- Joins the front panel of an RF generator to its case and carries the display.
- Datum: middle of the case's front bottom edge; x right, y back, z up, mm.
- Front panel's back is at y 3.04. Its M4 screws at x ±166.5, z 15/90 end here; two at x −7 pass into the partition behind.
- Tray 356.96 wide inside, floor z 1.52; cover's underside z 103.48. M3 screws at y 15.04: sides z 14/86, floor and cover x 0/±166.5.
- Passing through (x, z): M16 buttons (−129/−99/−69, 17); M6 lamps (−154, 61.5/76.5); M10 bushes (−30, 52.5), (98.5, 48.5), (141, 48.5); 2.7 mm lug (−30, 62.5); 5.5 mm stud flange (−160, 44).
- Display view 68 × 38 mm at (−99, 62), behind a larger window; fixings 88 × 65 mm apart.
- The front panel carries the case, 74 N at y 130.
- Room air; 0.1 ohm to earth; 300 yearly.

Tray, cover and front panel all screw to this part, so it is a shallow pan: a face with a 20 mm flange on each edge. It is 1.52 mm galvanised steel, laser cut and bent, with open corners so that the flanges do not collide.

- **Case screws:** ten 4.2 mm holes in the flanges take pressed M3 nuts, since 1.52 mm sheet holds only three turns of thread.
- **Front panel screws:** four 5.4 mm holes take pressed M4 nuts. Without help from the middle screws, each upper one is pulled with 74 × 127/75/2 = 63 N.
- **Display:** the opening is only the 68 × 38 mm view, which keeps the gap in the shield behind the window small. Four more holes take pressed standoffs.
- **Controls:** holes are 0.3 mm over thread size. A 3 mm hole catches the potentiometer's lug and stops its body turning.
- **Bends:** holes in the face stay at least 3.8 mm away.
- **Finish:** grey powder, masked at seams and earth faces.

The model, in FreeCAD:

```python
"""Inner panel."""

import FreeCAD as App
import Part
from FreeCAD import Vector

HEIGHT = 105
CASE_W = 360
PANEL_T, SHEET = 3.04, 1.52  # stock gauges
SCREW_X, MIDDLE_SCREW_X, SCREW_Z = 166.5, -7, (15, 90)
SIDE_SCREW_Z, SCREW_INSET = (14, 86), 12
FLANGE = 20
CORNER = 4
CLEAR_M4 = 4.5
CLINCH_M3 = 4.2
CLINCH_M4 = 5.4
DISPLAY = (-99, 62)
VIEW = (68, 38)
DISPLAY_HOLES = (88, 65)
BUTTON_Z = 17
BUTTON_PITCH = 30
LAMP_X = -154
LAMP_Z = (76.5, 61.5)
BUTTON_THREAD, LAMP_THREAD, BUSH_THREAD = 16, 6, 10
POT, LOAD_X, TUNE_X, SHAFT_Z = (-30, 52.5), 98.5, 141, 48.5
POT_LUG = 10
PANEL_STUD = (-160, 44)


def corners(centre, pitch):
    return [(centre[0] + i * pitch[0] / 2, centre[1] + j * pitch[1] / 2) for i in (-1, 1) for j in (-1, 1)]


BUTTONS = [(DISPLAY[0] + i * BUTTON_PITCH, BUTTON_Z) for i in (-1, 0, 1)]
LAMPS = [(LAMP_X, z) for z in LAMP_Z]
DIALS = [(LOAD_X, SHAFT_Z), (TUNE_X, SHAFT_Z)]
END_Y = PANEL_T + SCREW_INSET
OUTER_SCREWS = [(x, z) for x in (-SCREW_X, SCREW_X) for z in SCREW_Z]
MIDDLE_SCREWS = [(MIDDLE_SCREW_X, z) for z in SCREW_Z]


def folded(x, width, t=SHEET):
    """A bent strip from -x to x, half its width to each side of the XY plane."""
    y, tip = PANEL_T, PANEL_T + FLANGE
    outline = [(-x, tip), (-x, y), (x, y), (x, tip),
               (x - t, tip), (x - t, y + t), (t - x, y + t), (t - x, tip)]
    points = [Vector(px, py, -width / 2) for px, py in outline]
    strip = Part.Face(Part.makePolygon(points + points[:1])).extrude(Vector(0, 0, width))
    # inside of the bends, then outside
    for radius, bend_x, bend_y in ((t, x - t, y + t), (2 * t, x, y)):
        bends = [e for e in strip.Edges
                 if abs(abs(e.CenterOfMass.x) - bend_x) < 0.01 and abs(e.CenterOfMass.y - bend_y) < 0.01]
        strip = strip.makeFillet(radius, bends)
    return strip


def end_pan():
    sides = folded(CASE_W / 2 - SHEET, HEIGHT - 2 * (SHEET + CORNER))
    ends = folded(HEIGHT / 2 - SHEET, CASE_W - 2 * (SHEET + CORNER))
    ends = ends.rotated(Vector(0, 0, 0), Vector(0, 1, 0), 90)
    pan = sides.fuse(ends).removeSplitter().translated(Vector(0, 0, HEIGHT / 2))
    # each drill passes through both opposite flanges
    nuts = [Part.makeCylinder(CLINCH_M3 / 2, CASE_W, Vector(-CASE_W / 2, END_Y, z), Vector(1, 0, 0))
            for z in SIDE_SCREW_Z]
    nuts += [Part.makeCylinder(CLINCH_M3 / 2, HEIGHT, Vector(x, END_Y, 0)) for x in (-SCREW_X, 0, SCREW_X)]
    return pan.cut(nuts)


def front_holes(places, radius):
    return [Part.makeCylinder(radius, 2 * PANEL_T, Vector(x, 0, z), Vector(0, 1, 0)) for x, z in places]


def control_holes():
    holes = []
    for places, thread in ((BUTTONS, BUTTON_THREAD), (LAMPS, LAMP_THREAD), ([POT, *DIALS], BUSH_THREAD)):
        holes += front_holes(places, thread / 2 + 0.15)
    return holes


window = Part.makeBox(VIEW[0], 2 * PANEL_T, VIEW[1],
                      Vector(DISPLAY[0] - VIEW[0] / 2, 0, DISPLAY[1] - VIEW[1] / 2))
window = window.makeFillet(0.5, [e for e in window.Edges if e.BoundBox.YLength > 1])

cuts = control_holes() + [window]
cuts += front_holes(corners(DISPLAY, DISPLAY_HOLES), CLINCH_M3 / 2)
cuts += front_holes(OUTER_SCREWS, CLINCH_M4 / 2)
cuts += front_holes(MIDDLE_SCREWS, CLEAR_M4 / 2)
cuts += front_holes([(POT[0], POT[1] + POT_LUG)], 1.5)
cuts += front_holes([PANEL_STUD], 3)

result = end_pan().cut(cuts)
Part.show(result)
```
